One fitting per robot, 5,000 a year, joins the forearm tube to the wrist housing.

Set z = 0 at the mouth of the housing's sleeve, with +z into it. The sleeve has a 78 mm H7 bore, 10.5 mm deep, and a flat mouth. Eight countersunk holes for M4 x 10 screws lie at z = 5.3, at 27.5°, 67.5°, 112.5°, 157.5°, 202.5°, 247.5°, 292.5° and 332.5°. The screws' tips reach in to 33.1 mm radius.

The tube is aluminium, 86 mm outside, and ends at z = -2. It's bored to 81 mm for 31 mm and will be bonded with a 0.06 mm glue gap.

The joint sees 65 N m of bending and 55 N m of twist. It has to come apart at the housing for service, but never at the tube. Keep 50 mm clear through the middle for wires and plugs. The earth bond runs through this piece.

Everything here is round and concentric, so it's turned from 6061, and the radial holes are then drilled and tapped in a jig.

A 2 mm collar of 86 mm diameter sits between tube and housing and gives both a square stop. On the tube's side a spigot 80.88 mm across and 30 mm long leaves the glue gap, with 1 mm to spare at its tip. Its wall is 4 mm. The glue insulates, so both faces of the collar and the tube's end stay bare: silver epoxy between collar and tube carries the earth bond across, and the housing's mouth, masked from paint, takes it on.

On the housing's side the spigot is 77.97 mm across and 10.2 mm long. It stops 0.3 mm short of the sleeve's floor, so the collar seats first. Its wall is 8 mm, which gives the M4 screws 5.9 mm of thread. Bending asks 2 x 65 / (8 x 0.039) = 417 N of the worst screw and twist 176 N, little for an M4.

The uneven hole spacing lets it fit one way only. The smallest bore is 62 mm.

CAD program (build123d, mm):

```python
"""Forearm wrist end."""

from build123d import *

LEAD_IN = ("c", 0.5)
SLIP = 0.015  # off the radius of a spigot
SPIGOT_R = 39
SPIGOT = 10.5
RADIAL_Z = 5.3
RADIAL_ANGLES = (27.5, 67.5, 112.5, 157.5, 202.5, 247.5, 292.5, 332.5)  # uneven, so that it fits one way
FOREARM_TUBE = (43, 3)
TUBE_LAP, TUBE_SEAT, TUBE_BOND = 30, 0.5, 0.06  # length of the bond, what is bored out of the wall for it, and its glue line
WRIST_COLLAR = 2
DOWN = (Align.CENTER, Align.CENTER, Align.MAX)
ALONG_X = Rot(0, 90, 0)


def around(radius, angles, z=0):
    return [Rot(0, 0, a) * Pos(radius, 0, z) for a in angles]


def section(profile):
    """The half section of a round piece, in the XZ plane."""
    with BuildSketch() as half:
        with BuildLine():
            Polyline([corner[:2] for corner in profile], close=True)
        make_face()
        for r, z, kind, size in (corner for corner in profile if len(corner) > 2):
            (chamfer if kind == "c" else fillet)(half.vertices().sort_by_distance((r, z, 0))[0], size)
    return Plane.XZ * half.sketch.face()


def bore(places, diameter, depth):
    with Locations(places):
        Cylinder(diameter / 2, depth, align=DOWN, mode=Mode.SUBTRACT)


def radial_places(radius, z=RADIAL_Z):
    return [place * ALONG_X for place in around(radius, RADIAL_ANGLES, z)]


def tube_seat_r(tube):
    return tube[0] - tube[1] + TUBE_SEAT


def wrist_end_profile():
    spigot_r, far = tube_seat_r(FOREARM_TUBE) - TUBE_BOND, -WRIST_COLLAR - TUBE_LAP
    return [(spigot_r - 4, far, "c", 1), (spigot_r, far, "c", 1), (spigot_r, -WRIST_COLLAR), (FOREARM_TUBE[0], -WRIST_COLLAR), (FOREARM_TUBE[0], 0), (SPIGOT_R - SLIP, 0),
            (SPIGOT_R - SLIP, SPIGOT - 0.3, *LEAD_IN), (SPIGOT_R - 8, SPIGOT - 0.3, "c", 1), (SPIGOT_R - 8, 0), (spigot_r - 4, -6)]


with BuildPart() as end:
    revolve(section(wrist_end_profile()), Axis.Z)
    bore(radial_places(SPIGOT_R), 4, 10)

result = end.part
```
